This beam crosses the round foot of a seabed machine from side to side and carries the column at its middle.

Requirements:
- It fits inside a ring of 375 mm inner diameter and 25 mm height, and is welded to it at both ends.
- Two half-length spokes, 25 mm square, are welded to its sides at the middle.
- A Ø90 plate under the column lies on top of its middle.
- The machine can be bolted to a skid by M10 bolts, two of which pass vertically through this part, 110 mm either side of the centre.
- Worst load: 350 N upward at the ring's standing edge, 208 mm from the centre.
- It is used in sea water and must not hold water when lifted out.
- One per machine, 30 a year.

A square tube gives flat faces for the side spokes and the plate, and 25 mm matches the ring's height. Stainless 316 suits the sea and welds directly to the foot.

The length is 374 mm with plain square ends. Across a 25 mm width the ring's chord is 374.2 mm, so the corners all but touch and the saw cut needs no coping.

The wall is 1.2 mm. At the edge of the plate 350 N acts on a 163 mm lever: 57 N m on about 780 mm³, or 73 MPa. At the bolt holes the lever is shorter but the section weaker, and the result is about 70 MPa. Both are well below yield.

Two Ø11 holes go through top and bottom, 110 mm from the centre. They take the M10 skid bolts and, while no bolt is in them, let water in and out. On a skid the bolts, their washers and the skid itself all but shut them, and with no other holes the beam would hold up to 0.19 litres of water when it is lifted out with its skid. So two more holes, Ø5, are drilled at 45° from an upper long edge right through the opposite lower one, 170 mm either side of the centre. Each cuts the rounded lower edge up to about 3.5 mm above the skid and reaches the beam's inner floor, so the water runs out sideways while air comes in above. The lever there is only 38 mm: 13 N m, or under 30 MPa.

The skid bolts must not be tightened fully. An M10 can pull about 20 kN, and on two 1.2 mm walls over the 20 mm of a washer that is about 420 MPa, twice the yield: the beam would be crushed. Turn the nuts finger-tight and lock each with a second nut.

The part in build123d (millimetres):

```python
"""Long spoke. It runs along +Z from one end, so the machine's centre is at half its length; +X is up."""

from math import cos, radians, sin, sqrt
from types import SimpleNamespace as Sizes
from build123d import *

FOOT = Sizes(d=425, bar=25, corner=4, turn=-113, screw=6, screw_length=30, tapped=12)  # the ring is solid bar
# Two holes, hole_r either side of the centre, take M10 bolts to a deck or skid, finger-tight and locked with a second nut; two drains, drain_r either side, stay open on a skid
SPOKE = Sizes(wall=1.2, hole=11, hole_r=110, drain=5, drain_r=170)
FOOT_BORE = FOOT.d - 2 * FOOT.bar
LONG_SPOKE = int(sqrt(FOOT_BORE**2 - FOOT.bar**2))


def side(turn, d, z):
    """The plane that touches a round of diameter d at height z, turned so far from +X; its X runs along the axis."""
    out = Vector(cos(radians(turn)), sin(radians(turn)))
    return Plane(out * (d / 2) + Vector(0, 0, z), x_dir=(0, 0, 1), z_dir=out)


LONG_SPOKE_HOLES = [LONG_SPOKE / 2 + s * SPOKE.hole_r for s in (-1, 1)]
length = LONG_SPOKE
holes = LONG_SPOKE_HOLES
drains = [LONG_SPOKE / 2 + s * SPOKE.drain_r for s in (-1, 1)]

with BuildPart() as spoke:
    with BuildSketch():
        RectangleRounded(FOOT.bar, FOOT.bar, FOOT.corner)
        RectangleRounded(FOOT.bar - 2 * SPOKE.wall, FOOT.bar - 2 * SPOKE.wall, FOOT.corner - SPOKE.wall, mode=Mode.SUBTRACT)
    extrude(amount=length)
    with Locations(*[side(0, FOOT.bar, z) for z in holes]):
        Hole(SPOKE.hole / 2)
    with Locations(*[side(45, 2 * FOOT.bar, z) for z in drains]):  # from outside an upper long edge, out through the opposite lower one
        Hole(SPOKE.drain / 2)

result = spoke.part
```
